A motor bell needs its outer ring, which holds the magnets against spin and closes their magnetic circuit. We make 12,000 motors a year.

Take heights from the motor's mounting face. Twelve magnets of 0.1 g each, alternately north and south, are bonded inside with their backs on a 13.2 mm circle. They are 2.45 mm wide and 0.9 mm thick, and stand from 3.7 to 9.7 mm. The bell's cap closes the top with a spigot of 13.23 mm, 0.8 mm long, and a shoulder at 10.5 mm.

Below, the fixed flange ends at 2.2 mm and must not be touched. Top speed is 49,950 rpm. Keep the rim light, for the pilot feels its inertia in every throttle change. The air gap inside is only 0.2 mm. It will see damp grass.

It must carry flux, so it is steel; plain S235 does that well, and blackening slows rust. I bore and turn it from tube in one chucking, so that inside and outside share an axis, then part it off.

Flux sets the wall. Half of each magnet's flux runs round the ring to the next pole, from 2.45 / 2 × 6 = 7.35 mm² of magnet into 0.5 × 8 = 4 mm² of ring. With about 1 T in the gap the steel is at 1.8 T, near saturation. A thinner wall would leak, and a thicker one adds inertia, so 0.5 mm stays: 14.2 mm outside.

Spin loads the ring little. Each magnet pulls outward with 0.0001 × 0.00615 × 5,231² = 17 N, and twelve make a hoop force of 12 × 17 / 2π = 32 N, or 8 MPa; the ring's own mass adds about 10 MPa.

The 13.2 mm bore grips the spigot by 0.03 mm. The ring runs from 2.5 to 10.5 mm, 0.3 mm above the flange, with edges broken by 0.1 mm.

CAD program (CadQuery, mm):

```python
"""Flux ring."""

import cadquery as cq

MOTOR_D = 14.2
RING_Z, RING_H, RING_BORE = 2.5, 8, 13.2

result = (
    cq.Workplane("XY")
    .workplane(offset=RING_Z)
    .circle(MOTOR_D / 2)
    .circle(RING_BORE / 2)
    .extrude(RING_H)
    .edges("%CIRCLE")
    .chamfer(0.1)
)
```
